The piston of our 40 mm air cylinder is guided by two rod bushes. If the rod bends or the bushes wear, its aluminium lands could scrape the anodised bore. This band must touch first.

It sits round the piston on a 37 mm seat, in a groove 2.2 mm wide, centred on the piston's mid-plane. The lands on either side are 39.4 mm across. The piston is assembled from two halves, so the band can be laid on from the end. It must not be pinched between the halves.

It slides at up to 500 mm/s in grease, from -20 to +80 °C, and normally carries no load. We need 5,000 a year.

Acetal slides well on a greased anodised bore and moulds accurately, so the band comes finished from a small mould.

Its outside is 39.8 mm, 0.1 mm off the bore on each side. The lands are 0.3 mm off, so the band touches first, yet at room temperature it adds no friction. With the 37 mm seat this makes it 1.4 mm thick.

At 2 mm wide it has 0.2 mm of end play in the groove, and the piston's clamp force passes it by.

The split is there for heat, since the band goes on from the end anyway. Between 20 and 80 °C acetal outgrows the aluminium by about π × 38.4 × 87×10⁻⁶ × 60 = 0.6 mm round the ring. That is enough to bring the band out to the bore; the 1.5 mm gap then lets it close up instead of jamming. All round edges have 0.2 mm chamfers.

The part in build123d (millimetres):

```python
"""Guide band."""

from build123d import *

BORE = 40
EDGE = 0.2  # chamfer on the round edges, inside and outside
BAND_SEAT_D = 37  # the split band sits on both cores' rims, between their lands
BAND_D = BORE - 0.2  # the two bushes guide the rod; the band keeps the lands off the bore when the rod bends or the bushes wear
BAND_W = 2
BAND_GAP = 1.5

with BuildPart() as band:
    with BuildSketch():
        Circle(BAND_D / 2)
        Circle(BAND_SEAT_D / 2, mode=Mode.SUBTRACT)
        Rectangle(BAND_GAP, BAND_D, align=(Align.CENTER, Align.MIN), mode=Mode.SUBTRACT)
    extrude(amount=BAND_W / 2, both=True)
    chamfer(band.edges().filter_by(GeomType.CIRCLE), EDGE)

result = band.part
```
